At the front of a meat grinder's auger we need a small part that turns the knife and carries the auger's front end in the cutting plate.

Measure forward from the auger's nose, a flat iron face 24 mm across; you may go up to 25 mm deep into it. The knife's hub has a 12.4 mm square hole with 1 mm corner radii, lies from 3 to 10.5 mm ahead, and must be pushed forward at its rear face. The plate lies from 12 to 18 mm ahead, with a 10 mm centre hole to run in.

Torque is up to 43 N m in a jam; seen from the plate, the auger turns anticlockwise. Users sometimes crank backward to free it. Side load in the plate is about 120 N. Wet, salty, food contact; 20,000 a year.

Stainless 304 suits salt and washing, and cold heading makes the stepped shape with little waste and hardens the steel as it forms. At the 12 mm square, 43 N m means about 120 MPa in shear; tightening the thread, it brings over 200 MPa at the root (18 kN / 84 mm²), so that hardening is useful. The thread is rolled.

An M12 thread, 20 mm long, goes into the nose. It's right-handed, so the knife's drag screws it tighter; thread locker holds it when the user cranks backward. A collar 20 mm across and 3 mm thick seats on the nose and pushes the knife. The neck beneath it, 1.75 mm long, keeps the 10.9 mm of the blank for rolling and is too thick for the 10.2 mm bore of an M12 thread, so in a plainly tapped hole the neck and the shallow turn of thread next to it would hold the collar up to 3.5 mm off the nose. The auger's designer is therefore asked to counterbore the hole's mouth 12.5 mm wide and 4 mm deep, which clears the neck and the shallow first turn that rolling leaves beside it, 3.5 mm in all. That keeps 16 mm of thread in the iron, 1.3 times its diameter.

The square is 7.5 mm long, the full depth of the hub, with its corners rounded to 16 mm to clear the hole's corners. Ahead of it a 9.85 mm pilot, 11.5 mm long, leaves 0.15 mm of play in the plate. Its rounded tip stands 4 mm past the plate, which helps in fitting it.

The part in OpenSCAD (millimetres):

```openscad
// Knife stud. Pilot, knife square, collar and thread; the knife's drag screws it tighter.
// The auger's nose is at z = 0, and forward is -Z.

$fn = 96;
eps = 0.01;

PILOT_D = 9.85;
PILOT_L = 11.5;
PILOT_FILLET = 2;
STUD_SQUARE = 12;
STUD_ROUND = 16;
STUD_SQUARE_L = 7.5;
STUD_COLLAR = 20;
STUD_COLLAR_T = 3;
STUD_M = 12;
STUD_PITCH = 1.75;
STUD_THREAD_L = 20;

square_z = -STUD_COLLAR_T - STUD_SQUARE_L;
neck = (STUD_M - 0.65 * STUD_PITCH) / 2;

module knife_square() {
    translate([0, 0, square_z])
        linear_extrude(STUD_SQUARE_L + eps)
            intersection() {
                circle(d = STUD_ROUND);
                square(STUD_SQUARE, center = true);
            }
}

module pilot() {
    r = PILOT_D / 2;
    f = PILOT_FILLET;
    steps = $fn / 4;
    translate([0, 0, square_z - PILOT_L])
        rotate_extrude()
            polygon(concat(
                [[0, 0]],
                [for (i = [0:steps]) let (a = -90 + 90 * i / steps)
                    [r - f + f * cos(a), f + f * sin(a)]],
                [[r, PILOT_L + eps], [0, PILOT_L + eps]]
            ));
}

module stud() {
    knife_square();
    pilot();
    translate([0, 0, -STUD_COLLAR_T])
        cylinder(d = STUD_COLLAR, h = STUD_COLLAR_T);
    translate([0, 0, -eps])
        cylinder(r = neck, h = STUD_PITCH + 2 * eps);  // sits in the nose's counterbore, 12.5 wide and 4 deep
    translate([0, 0, STUD_PITCH])
        cylinder(d = STUD_M, h = STUD_THREAD_L - STUD_PITCH);
}

stud();
```
